Enamelled wire must not touch the sharp ends of a motor's steel core. One of these parts covers each end and supports the coils there.

- Core: 28 mm across, with ten slots between parallel teeth 2 mm wide. The slots' bottoms are flat, 5.9 mm from the axis, and their outer ends 13.1 mm from it. Their four corners have a radius of 0.9 mm, and their mouths are 1.6 mm wide.
- Shaft: a knurl of 8.05 mm over the crests.
- The end turns build up 7 mm along the shaft, on top of this part.
- At one end the commutator is pressed up against the part, 8.2 mm from the core.
- The magnets' faces have a radius of 14.55 mm.
- The part's teeth must stay in line with the steel ones while the wire is wound under tension.
- The motor's heat and a cabin from -30 to +70 °C.

Two go into each motor, so 400,000 a year.

A disc 1 mm thick repeats the core's section. Its slots are 0.1 mm narrower on each side, so the wire bends over plastic and not over the steel edge. At 27.7 mm across it stays inside the core's outline.

A hub 10 mm across keeps the coils off the shaft. It is 8.2 mm long: the disc, 7 mm of end turns and 0.2 mm to spare, which also sets the commutator's place. The bore of 7.96 mm is 0.09 mm tight on the knurl and stretches the hub by 1.1% at most.

That grip alone might let the part creep round under the winder's pull. So ten keys, 2 mm long and 0.8 mm deep, fill the bottoms of the slots without play. They are chamfered by 0.25 mm to find their way in, and cost the winding only a little room.

It is moulded in PA6-GF30 with a straight pull, parted at the flat face. One mould serves both ends.

The part in FreeCAD (millimetres):

```python
"""Core insulator. Pressed on a light knurl of the shaft, up to the stack; its keys keep its teeth in line with the steel ones."""

from math import asin, cos, radians, sin, tan

import FreeCAD as App
import Part
from FreeCAD import Vector

DRAFT = 0.6
SLOTS = 10
CORE_D = 28
TOOTH, SLOT_ROOT, SLOT_TOP, SLOT_MOUTH = 2, 5.9, 13.1, 1.6
INSULATOR_D, INSULATOR_BORE, INSULATOR_T, INSULATOR_L, INSULATOR_HUB = 27.7, 7.96, 1, 8.2, 10
SLOT_KEY_T, SLOT_KEY_L, SLOT_KEY_LEAD = 0.8, 2, 0.25  # an insulator's keys, one in the root of each slot
LINED_ROOT = SLOT_ROOT + SLOT_KEY_T - 0.1  # slot paper and wire pass over the keys
HALF = radians(180 / SLOTS)


def slot_half_width(x, inset=0):
    """Half the width of a slot on +X, at x."""
    return (x - (TOOTH / 2 + inset) / sin(HALF)) * tan(HALF)


def winding_slot(inset, root):
    """One winding slot on +X, between teeth with parallel sides."""
    x, r = root + inset, SLOT_TOP - inset
    y = slot_half_width(x, inset)
    a = HALF - asin((TOOTH / 2 + inset) / r)
    mouth = Part.makeBox(
        2, SLOT_MOUTH, INSULATOR_T, Vector(CORE_D / 2 - 0.8 - 1, -SLOT_MOUTH / 2, 0)
    )
    p0, p1 = Vector(x, -y, 0), Vector(r * cos(a), -r * sin(a), 0)
    p2, p3 = Vector(r * cos(a), r * sin(a), 0), Vector(x, y, 0)
    outline = Part.Wire([
        Part.LineSegment(p0, p1).toShape(),
        Part.Arc(p1, Vector(r, 0, 0), p2).toShape(),
        Part.LineSegment(p2, p3).toShape(),
        Part.LineSegment(p3, p0).toShape(),
    ])
    slot = Part.Face(outline).extrude(Vector(0, 0, INSULATOR_T))
    upright = [e for e in slot.Edges if e.BoundBox.ZLength > INSULATOR_T / 2]
    return slot.makeFillet(0.9 - inset, upright).fuse(mouth)


def key_section(inset, z):
    """Outline of a slot key at z, with its sides moved in by inset."""
    x0, x1 = SLOT_ROOT + inset, SLOT_ROOT + SLOT_KEY_T - inset
    y0, y1 = slot_half_width(x0, inset), slot_half_width(x1, inset)
    r = 0.9 - inset
    t = r * tan(radians(45) - HALF / 2)  # from the sharp corner to the ends of its round
    a = radians(135) + HALF / 2
    side = Vector(x0 + t * cos(HALF), y0 + t * sin(HALF), z)
    middle = Vector(x0 + r + r * cos(a), y0 - t + r * sin(a), z)
    root = Vector(x0, y0 - t, z)
    corner = Vector(x1, y1, z)

    def other(p):
        return Vector(p.x, -p.y, p.z)

    return Part.Wire([
        Part.LineSegment(other(corner), corner).toShape(),
        Part.LineSegment(corner, side).toShape(),
        Part.Arc(side, middle, root).toShape(),
        Part.LineSegment(root, other(root)).toShape(),
        Part.Arc(other(root), other(middle), other(side)).toShape(),
        Part.LineSegment(other(side), other(corner)).toShape(),
    ])


def slot_key():
    """Fills the root of a slot without play; its chamfer leads it in."""
    end = key_section(SLOT_KEY_L * tan(radians(DRAFT)), -SLOT_KEY_L)
    key = Part.makeLoft([end, key_section(0, 0)], True, True)
    bottom = min(key.Faces, key=lambda f: f.CenterOfMass.z)
    edges = sorted(bottom.Edges, key=lambda e: e.CenterOfMass.x)[:-1]  # all but the outer one
    return key.makeChamfer(SLOT_KEY_LEAD, edges)


def around(shape):
    """One copy of the part for each slot."""
    return [
        shape.rotated(Vector(0, 0, 0), Vector(0, 0, 1), i * 360 / SLOTS) for i in range(SLOTS)
    ]


hub = Part.makeCone(
    INSULATOR_HUB / 2, INSULATOR_HUB / 2 - INSULATOR_L * tan(radians(DRAFT)), INSULATOR_L
)

result = Part.makeCylinder(INSULATOR_D / 2, INSULATOR_T)
result = result.cut(around(winding_slot(0.1, LINED_ROOT)))
result = result.multiFuse(around(slot_key()) + [hub])
result = result.cut(Part.makeCylinder(INSULATOR_BORE / 2, INSULATOR_L + 2, Vector(0, 0, -1)))
result = result.removeSplitter()
Part.show(result)
```
